Carrier for one hard drive, sliding in a server bay; 16,000 a year. Millimetres: x from bay centre, y from case front, z from case underside.

- Bay: 104.3 wide, floor z 1.2, roof z 29.9. Floor and sides are closed; the roof has six 23 x 60 air openings. In the two outer bays it bends down into the outer side, with a radius of 1 inside. Stops at y 163.7, x −6 and 45.5. Roof pegs at x ±47.5 reach down to z 29.2 and must block an upside-down tray.
- Drive: 101.6 x 147 x 26.1, 650 g, plug end y 161. 6-32 side holes 28.5 and 130.1 from that end, 6.35 above its base, 3.56 deep. The socket sits at z 6.1, the plug 3.5 above the base.
- 2.5-inch drive: M3 holes underneath, x −15.0/46.7, y 70.4/147.
- Front moulding with shield: rear face y 10.15, z 2.5–28.5. Screws x −33/14, air arriving through 19 mm squares at x −20/1/38, all z 15.5. The lever's tail passes left of x −39, 10 high; its catch at x 22–27, above z 16.

Plugging takes 45 N. Air must reach the drive.

At 16,000 a year a progressive die pays, so the frame is one piece of 0.9 mm galvanised steel: floor, two side walls and a front flange.

It is 103.7 mm wide, with 0.3 of play a side in the bay and 0.14 a side around the drive. In an outer bay the roof's bend leaves the wall's top only 0.1 on that side. The side screws must therefore be flush, and their holes are countersunk. A 4.5 mm screw enters 3.59 mm when the wall touches the drive, so its length needs a minus tolerance.

The plug height puts the drive's base at z 2.6. Floor and sheet reach 2.1, so four pressed pads add 0.5 mm.

The walls rise to z 29.5. Upside down, the floor lies at that height and runs into the pegs at 29.2. The rear edge at y 163.7 meets the stops and takes the push.

Air enters by the flange's windows and passes the drive's top, which the frame leaves open, to the openings in the roof. The large openings in floor and walls face closed sheet, and only add pockets 1.4 mm deep beside the drive. The flange has the air windows, two screw holes, and notches for the lever's tail and catch.

The part in CadQuery (millimetres):

```python
"""Tray frame."""

import cadquery as cq

T = 1.21
T_TRAY = 0.91
T_SHIELD = 0.15
M3_HOLE = 3.4
COLLAR = {3: 1.1, 4: 1.2}  # height of the bay's screw collars, by thread; the M3 ones hold the backplane clear of the stops
ROOF_Z = 29.9
BACKPLANE_Y = 166
LEG_Y = BACKPLANE_Y - COLLAR[3]
TRAY_W = 103.7
TRAY_H = 26
TRAY_Z = 15.5
BACK_Y = 10
PIVOT_X = -48
HOOK_H = 10
CATCH_X = 23.3
CATCH_Z = (1.5, 9.5)
CATCH_NOTCH = (CATCH_X + 1, CATCH_Z[0] - 1)
BOSSES_X, WINDOWS_X, WINDOW = (-33, 14), (-20, 1, 38), (19, 19)
TAIL_NOTCH = (PIVOT_X + 9, HOOK_H + 1)  # room for the lever's tail: the x it reaches in to, and its height
FRAME_Y, FRAME_TOP, PAD_H, PAD_D = BACK_Y + T_SHIELD, ROOF_Z - 0.4, 0.5, 6
DRIVE_W = 101.6
DRIVE_END = 161
DRIVE_Z = T + T_TRAY + PAD_H
DRIVE_HOLES = [(DRIVE_END - y, DRIVE_Z + 6.35) for y in (28.5, 130.1)]
DRIVE_HEAD = 5.4
DRIVE_SCREW_HOLE = 4.1
SMALL_HOLES = [(DRIVE_W / 2 - x, DRIVE_END - y) for x in (4.07, 65.79) for y in (14, 90.6)]
DRIVE_PADS = [(x, y) for x in (-7, 38) for y in (80, 138)]


def tray_windows():
    """Centres of the front flange's air windows, about the tray's mid height."""
    return [(x, 0) for x in WINDOWS_X]


def block(width, y0, y1, z0, z1):
    """A box centred in x, between two depths and two heights."""
    return cq.Workplane(origin=(0, y0, z0)).box(width, y1 - y0, z1 - z0, centered=(True, False, False))


rear, flat = LEG_Y - T, TRAY_W / 2 - 2 * T_TRAY
inside = T + T_TRAY  # top of the floor

# floor and side walls
channel = (
    block(TRAY_W, FRAME_Y + 4, rear, T, FRAME_TOP)
    .edges("|Y and <Z").fillet(2 * T_TRAY)
    .cut(
        block(TRAY_W - 2 * T_TRAY, FRAME_Y + 4, rear, inside, FRAME_TOP + 5)
        .edges("|Y and <Z").fillet(T_TRAY)
    )
    .edges("|X and >Z").fillet(5)
)

# floor and front flange
front = (
    block(2 * flat, FRAME_Y, rear, T, TRAY_Z + TRAY_H / 2)
    .edges("|X and <Y and <Z").fillet(2 * T_TRAY)
    .cut(
        block(2 * flat + 10, FRAME_Y + T_TRAY, rear + 5, inside, FRAME_TOP + 5)
        .edges("|X and <Y and <Z").fillet(T_TRAY)
    )
)
frame = channel.union(front)

# openings in the floor
for x, width in ((-32, 22), (15.5, 32)):
    frame = frame.cut(
        cq.Workplane(origin=(x, 88, T + T_TRAY / 2)).box(width, 128, T_TRAY).edges("|Z").fillet(4)
    )

# openings in the side walls
frame = frame.cut(
    cq.Workplane(origin=(0, sum(y for y, _ in DRIVE_HOLES) / 2, TRAY_Z))
    .box(2 * TRAY_W, 82, 16)
    .edges("|X").fillet(4)
)

# windows, screw holes and notches in the front flange
flange = cq.Workplane("XZ", origin=(0, FRAME_Y + T_TRAY, TRAY_Z))
frame = frame.cut(
    flange.pushPoints(tray_windows()).rect(*WINDOW).extrude(T_TRAY).edges("|Y").fillet(1)
)
frame = frame.cut(
    flange.pushPoints([(x, 0) for x in BOSSES_X]).circle(M3_HOLE / 2).extrude(T_TRAY)
)
frame = frame.cut(
    flange.center(CATCH_NOTCH[0], CATCH_NOTCH[1] + TRAY_H / 2).rect(5, TRAY_H).extrude(T_TRAY)
)
frame = frame.cut(
    flange.center(TAIL_NOTCH[0] - TRAY_H / 2, 0).rect(TRAY_H, TAIL_NOTCH[1]).extrude(T_TRAY)
)

# countersunk drive screws: both side walls, then the floor from below
for plane, origin, points in (
    ("YZ", (TRAY_W / 2, 0, 0), DRIVE_HOLES),
    ("ZY", (-TRAY_W / 2, 0, 0), [(z, y) for y, z in DRIVE_HOLES]),
    ("YX", (0, 0, T), [(y, x) for x, y in SMALL_HOLES]),
):
    frame = (
        frame.copyWorkplane(cq.Workplane(plane, origin=origin))
        .pushPoints(points)
        .cskHole(DRIVE_SCREW_HOLE, DRIVE_HEAD, 90, depth=T_TRAY)
    )

# pads under the drive
frame = frame.union(
    cq.Workplane(origin=(0, 0, inside)).pushPoints(DRIVE_PADS).circle(PAD_D / 2).extrude(PAD_H)
)
frame = frame.cut(
    cq.Workplane(origin=(0, 0, T)).pushPoints(DRIVE_PADS).circle(PAD_D / 2).extrude(PAD_H)
)

result = frame
```
